A short shaft in a painting robot's wrist takes torque from a bevel gear to a belt pulley, and passes through the wall between grease and a dry belt room.

Positions along its axis in mm; zero is the crossing axis of the mating gear:
- Pulley: bore 8, from −45 to −37.5.
- Lip seal for a 10 shaft: from −35.7 to −32.7.
- Double-row bearing, 10 × 19 × 7: from −32 to −25. It goes on from the pulley's end and must be held endwise.
- Bevel pinion: bore 6, back face at −20, with 1 of shims behind it; its bore ends near −9.4.
- Both hubs take 2 × 2 × 6 keys.
- A sleeve of 8 diameter turns across the axis at zero.
- Peak torque 0.28 N m, up to 7,400 rpm.
- 300 a year.

Bearing and pinion are located from one collar, 12 mm in diameter and 4 mm long. The bearing sits against one side of it, the pinion's shims against the other.

From the pulley's end the steps only grow: 7.98 mm for the pulley, 9.95 for the seal, 10.01 for the bearing. The bearing therefore slides freely over the seal track and is pressed on only at its seat. The pinion's end is 6 mm and stops at −10, well clear of the crossing sleeve.

The shaft is turned from C45 bar on both sides of the collar. C45 can be hardened locally, and the seal track is hardened and ground, as a lip at 7,400 rpm would wear a groove in soft steel.

Key seats are 1.2 mm deep. Even on the 4.8 mm left at the pinion, 0.28 N m gives only 13 MPa in torsion.

The model, in CadQuery:

```python
"""Bend lay shaft."""

import cadquery as cq

EDGE = 0.3  # lead-in on every outer corner

HUB_KEY, HUB_KEY_LENGTH = 2, 6  # DIN 6885 A, 2 x 2 x 6, in every hub of the wrist's drives
KEY_SEAT = 1.2  # how deep a key lies in its shaft
PULLEY_WIDTH = 7.5
PULLEY_KEY = 3.75
JAW_ROOF = -36
BEND_BELT_Z = JAW_ROOF - 9
BEARING_WIDTH = 7
SEAL_RING, TRACK = 4, 0.05  # width of the rings that carry a seal and hold a bearing; a hardened track is ground so much under size
PRESS = 0.01
SLIP = 0.02
SHIM = 1  # a pack behind every bevel gear, made up for 0.03 to 0.06 of backlash, which is read at the pulleys
BEVEL_PINION_BACK = 20  # from the apex
BEVEL_KEY = 4
TOP = -10

PULLEY_TOP = BEND_BELT_Z + PULLEY_WIDTH
LAY_BEARING_Z = JAW_ROOF + SEAL_RING
LAY_BEARING_TOP = LAY_BEARING_Z + BEARING_WIDTH
TRACK_TOP = LAY_BEARING_Z - 0.3
COLLAR_TOP = -BEVEL_PINION_BACK - SHIM

pulley_r = (8 - SLIP) / 2
track_r = (10 - TRACK) / 2
bearing_r = (10 + PRESS) / 2
collar_r = 12 / 2
pinion_r = 6 / 2
ramp = (bearing_r - track_r) / 2  # between the two fits

shaft = (
    cq.Workplane("XZ")
    .polyline([
        (0, BEND_BELT_Z),
        (pulley_r - EDGE, BEND_BELT_Z),
        (pulley_r, BEND_BELT_Z + EDGE),
        (pulley_r, PULLEY_TOP),
        (track_r - EDGE, PULLEY_TOP),
        (track_r, PULLEY_TOP + EDGE),
        (track_r, TRACK_TOP),
        (bearing_r - ramp, TRACK_TOP),
        (bearing_r, TRACK_TOP + ramp),
        (bearing_r, LAY_BEARING_TOP),
        (collar_r - EDGE, LAY_BEARING_TOP),
        (collar_r, LAY_BEARING_TOP + EDGE),
        (collar_r, COLLAR_TOP - EDGE),
        (collar_r - EDGE, COLLAR_TOP),
        (pinion_r, COLLAR_TOP),
        (pinion_r, TOP - EDGE),
        (pinion_r - EDGE, TOP),
        (0, TOP),
    ])
    .close()
    .revolve(360, (0, 0, 0), (0, 1, 0))
)

keys = (pulley_r, BEND_BELT_Z + PULLEY_KEY), (pinion_r, BEVEL_KEY - BEVEL_PINION_BACK)
for r, z in keys:
    # The floor of a key's seat, on +x.
    key = (
        cq.Workplane("YZ", origin=(r - KEY_SEAT, 0, z))
        .slot2D(HUB_KEY_LENGTH, HUB_KEY, 90)
        .extrude(HUB_KEY)
    )
    shaft = shaft.cut(key)

result = shaft
```
